This part is the front of a 500 g sumo robot. It slides on the floor, gets under the opponent and takes the collisions. Measure from the floor under the axle, x forward, in mm.

Its lower back edge rests on the floor at x 58.1. Its back bears on two screw heads at x 53, y ±17, z 32. A circuit board's underside is at z 57.5, and three ST2.9 tapping screws come down through it at x 45.7, y -26.4, 0 and 26.4. Between them, two sockets 12.7 long hang under the board at y ±14. Two 5 mm infrared lamps at y ±32.4, z 40.3 point forward and 10° outward, with their tips at x 57, and must see past it. Two small steel ramps get welded to its back.

Loads: 55 N backwards at z 1, and 5 N of opponent on top. The contest gauge is 100 wide. We build 2,000 a year.

The floor line and the two screw heads set a lean of 9°. The plate is 96 mm wide, 4 mm inside the gauge, and 56.5 mm up the slope.

A blow bends it over the screw heads: 55 N x 31 mm on the 62 mm left beside the windows, 1 mm thick, is about 165 MPa. S355 yields at 355 and welds well, so it is laser-cut from that, bent, then powder-coated after welding.

Three tabs fold back under the board, with 2.3 mm pilot holes for the tapping screws. The middle tab is 14 mm wide and the outer ones 9.5, to pass between the sockets. Each bends at a radius of 1.5 mm between two 1 mm relief notches, so the bend doesn't tear into the plate. The edges of the pilot holes are only 1 mm from the end of the bend, where 1 mm sheet needs at least 2, and bending would pull laser-cut holes out of round. So they are left out of the laser cutting, and drilled at 2.3 mm in a jig after bending, before the coating. The model below is the finished part, with these holes; the flat pattern is made without the two lines that cut them, which are marked.

Two windows of 16.8 x 12.2 mm let the lamps through as the scoop is pushed on from the front.

CAD program (OpenSCAD, mm):

```openscad
// Scoop, in its own axes: the origin is the middle of the lower back edge, on the floor at the robot's x 58.1.
// x is the robot's y, y runs up the slope, and z points forward from the back, which is z = 0.

$fn = 96;
eps = 0.01;

SIDES = [-1, 1];  // right, left
MAIN_Z = 57.5;
FRONT_ROW_X = 45.7;  // scoop screws
SCOOP_SCREW_Y = [-26.4, 0, 26.4];
SCOOP_W = 96;
SCOOP_T = 1;
SCOOP_R = 1.5;
SCOOP_LEAN = 9;
SCOOP_LIP_X = 58.1;
SCOOP_CORNER = 1;
SCOOP_H = 56.5;
SCOOP_RELIEF = 1;  // a round-ended notch each side of a tab, whose bend starts below the top edge
SCOOP_BEND_H = (MAIN_Z - SCOOP_T - SCOOP_R + SCOOP_R * sin(SCOOP_LEAN)) / cos(SCOOP_LEAN);
SCOOP_BEND_X = SCOOP_LIP_X - SCOOP_BEND_H * sin(SCOOP_LEAN) - SCOOP_R * cos(SCOOP_LEAN);
SCOOP_TABS_W = [9.5, 14, 9.5];
SCOOP_TAB_END = 4;
SCOOP_HOLE = 2.3;  // pilot for an ST2.9 tapping screw
SCOOP_WINDOW = [16.8, 12.2];
SCOOP_WINDOW_AT = [34.6, 38.4];

to_hole = SCOOP_BEND_X - FRONT_ROW_X;
bend_angle = 90 - SCOOP_LEAN;
bend_steps = 24;

// One face of the bend, seen from the side, with a short straight run into the sheet at each end.
function bend_line(r) = concat(
    [[-eps, r]],
    [for (i = [0:bend_steps]) let (a = bend_angle * i / bend_steps) r * [sin(a), cos(a)]],
    [r * [sin(bend_angle), cos(bend_angle)] + eps * [cos(bend_angle), -sin(bend_angle)]]
);

function reversed(points) = [for (i = [len(points) - 1:-1:0]) points[i]];

// The underside of the scoop's tabs: the origin where the bend ends, y along the tab.
module scoop_tab_plane() {
    translate([0, SCOOP_BEND_H, -SCOOP_R])
        rotate([SCOOP_LEAN - 90, 0, 0])
            translate([0, 0, SCOOP_R])
                children();
}

module plate() {
    linear_extrude(SCOOP_T)
        difference() {
            translate([-SCOOP_W / 2, 0])
                offset(r = SCOOP_CORNER) offset(delta = -SCOOP_CORNER)
                    square([SCOOP_W, SCOOP_H]);
            for (s = SIDES)
                translate([s * SCOOP_WINDOW_AT[0], SCOOP_WINDOW_AT[1]])
                    square(SCOOP_WINDOW, center = true);
            for (i = [0:2])  // room for each tab's bend, with its reliefs
                translate([SCOOP_SCREW_Y[i], SCOOP_BEND_H]) {
                    width = SCOOP_TABS_W[i];
                    translate([-width / 2 - SCOOP_RELIEF, 0])
                        square([width + 2 * SCOOP_RELIEF, SCOOP_H - SCOOP_BEND_H + eps]);
                    for (s = SIDES)
                        translate([s * (width + SCOOP_RELIEF) / 2, 0])
                            circle(d = SCOOP_RELIEF);
                }
        }
}

module bend(width) {
    translate([-width / 2, SCOOP_BEND_H, -SCOOP_R])
        rotate([90, 0, 90])
            linear_extrude(width)
                polygon(concat(bend_line(SCOOP_R + SCOOP_T), reversed(bend_line(SCOOP_R))));
}

module tab(width) {
    scoop_tab_plane()
        linear_extrude(SCOOP_T)
            difference() {
                hull() {
                    translate([-width / 2, 0])
                        square([width, SCOOP_CORNER]);
                    for (s = SIDES)
                        translate([s * (width / 2 - SCOOP_CORNER), to_hole + SCOOP_TAB_END - SCOOP_CORNER])
                            circle(SCOOP_CORNER);
                }
                translate([0, to_hole])  // drilled after bending: leave out these two lines for the flat pattern
                    circle(d = SCOOP_HOLE);
            }
}

union() {
    plate();
    for (i = [0:2])
        translate([SCOOP_SCREW_Y[i], 0, 0]) {
            bend(SCOOP_TABS_W[i]);
            tab(SCOOP_TABS_W[i]);
        }
}
```
